The last pinion of a servo's gear train turns on a fixed, hardened 2 mm pin and drives a 33-tooth aluminium wheel, module 0.5, 25° and 5.0 mm wide, at 3:1 and 11.2 mm between axes. The wheel swings through 120° only. It takes 0.50 N m at stall from an aluminium wheel 3.0 mm thick on the same pin, to which it must be joined for good. Counted from that wheel's face, the driven teeth span 0.4 to 5.4 mm, and another gear on the pin begins at 5.45 mm. Grease is the only lubricant; 50,000 are made a year.

At 3:1 this has 11 teeth. A profile shift of 0.45 module thickens their roots and helps to fill the 11.2 mm centre distance. The tooth force is about 190 N. The wheel's 120° are one turn of the pinion, so the teeth in use on both meet equally often; but the pinion's bore also slides on the hardened pin under load, with only grease between them, so it is 16MnCr5, case-hardened.

The working teeth are 5.4 mm long, which covers the driven wheel and ends 0.05 mm short of the next gear.

Below the shoulder the same teeth run on, turned down to 5.9 mm, as a stub for the aluminium wheel. One hobbing pass thus makes both gear and joint. The stub is 3.1 mm long and stands 0.1 mm out of the wheel, so steel takes the end thrust.

The bore is reamed to 2.02 mm over the full 8.5 mm, which steadies the gear on its pin.

CAD program (build123d, mm):

```python
"""Third pinion."""

import math
from typing import NamedTuple
from build123d import *

LEAD_IN = 0.3  # chamfer at seats and spigots
FINE_LEAD_IN = 0.15  # the same on pins, pinions and inserts


class Teeth(NamedTuple):
    module: float
    count: int
    shift: float = 0.0
    backlash: float = 0.0
    pressure_angle: float = 20
    topping: float = 0.0  # turned off the tip diameter

    @property
    def tip_d(self):
        return self.module * (self.count + 2 + 2 * self.shift) - self.topping

    @property
    def root_d(self):
        return self.module * (self.count - 2.5 + 2 * self.shift)


SLOW_PRESSURE_ANGLE = 25  # thick roots for the two meshes that bear the stall
THIRD_PINION = Teeth(0.5, 11, 0.45, 0, SLOW_PRESSURE_ANGLE, 0.05)
THIRD_WHEEL_T = 3.0
STUB_PROUD = 0.1  # the stub stands out of the wheel and takes the thrust
THIRD_STUB_D, THIRD_PINION_FACE = 5.9, 5.4
PIN_D = 2.0
PINION_BORE = PIN_D + 0.02


def level(z):
    return Plane.XY.offset(z)


def polar(radius, angle):
    return radius * math.cos(angle), radius * math.sin(angle)


def half_tooth(teeth, radius):
    """Half the angle that an involute tooth takes up at that radius."""
    pitch_d, pressure = teeth.module * teeth.count, math.radians(teeth.pressure_angle)
    thickness = teeth.module * (math.pi / 2 + 2 * teeth.shift * math.tan(pressure)) - teeth.backlash
    there = math.acos(min(1, pitch_d / 2 * math.cos(pressure) / radius))
    return thickness / pitch_d + (math.tan(pressure) - pressure) - (math.tan(there) - there)


def toothed(teeth, z=0):
    """A ring of involute teeth, one of them on +X."""
    tip, root, pitch = teeth.tip_d / 2, teeth.root_d / 2, 2 * math.pi / teeth.count
    foot = max(root, teeth.module * teeth.count / 2 * math.cos(math.radians(teeth.pressure_angle)))
    with BuildLine() as tooth:
        for side in (-1, 1):
            ThreePointArc([polar(r, side * half_tooth(teeth, r)) for r in (foot, (foot + tip) / 2, tip)])
            if foot > root:
                Line([polar(r, side * half_tooth(teeth, r)) for r in (root, foot)])
        ThreePointArc([polar(tip, k * half_tooth(teeth, tip)) for k in (-1, 0, 1)])
        ThreePointArc([polar(root, a) for a in (half_tooth(teeth, root), pitch / 2, pitch - half_tooth(teeth, root))])
    with BuildSketch(level(z)) as outline:
        make_face([edge.rotate(Axis.Z, k * 360 / teeth.count) for k in range(teeth.count) for edge in tooth.edges()])
    return outline.sketch


def turned(*corners):
    """The half section of a round piece, from (radius, z) corners."""
    with BuildSketch(Plane.XZ) as section:
        Polygon(*corners, align=None)
    return section.sketch


def seat(d, mouth, floor, lead_in):
    """The half section of a round seat with a chamfered mouth."""
    way = math.copysign(1, floor - mouth)
    return turned((0, mouth), (d / 2 + lead_in, mouth), (d / 2, mouth + way * lead_in), (d / 2, floor), (0, floor))


teeth = THIRD_PINION
face = THIRD_PINION_FACE
stub_d = THIRD_STUB_D
wheel_t = THIRD_WHEEL_T

end, clear = -wheel_t - STUB_PROUD, teeth.tip_d
with BuildPart() as pinion:
    extrude(toothed(teeth, end), face - end)
    revolve(turned((stub_d / 2, 0), (stub_d / 2, end + LEAD_IN), (stub_d / 2 - LEAD_IN, end), (clear, end), (clear, 0)), mode=Mode.SUBTRACT)
    revolve(seat(PINION_BORE, end, face, FINE_LEAD_IN), mode=Mode.SUBTRACT)

result = pinion.part
```
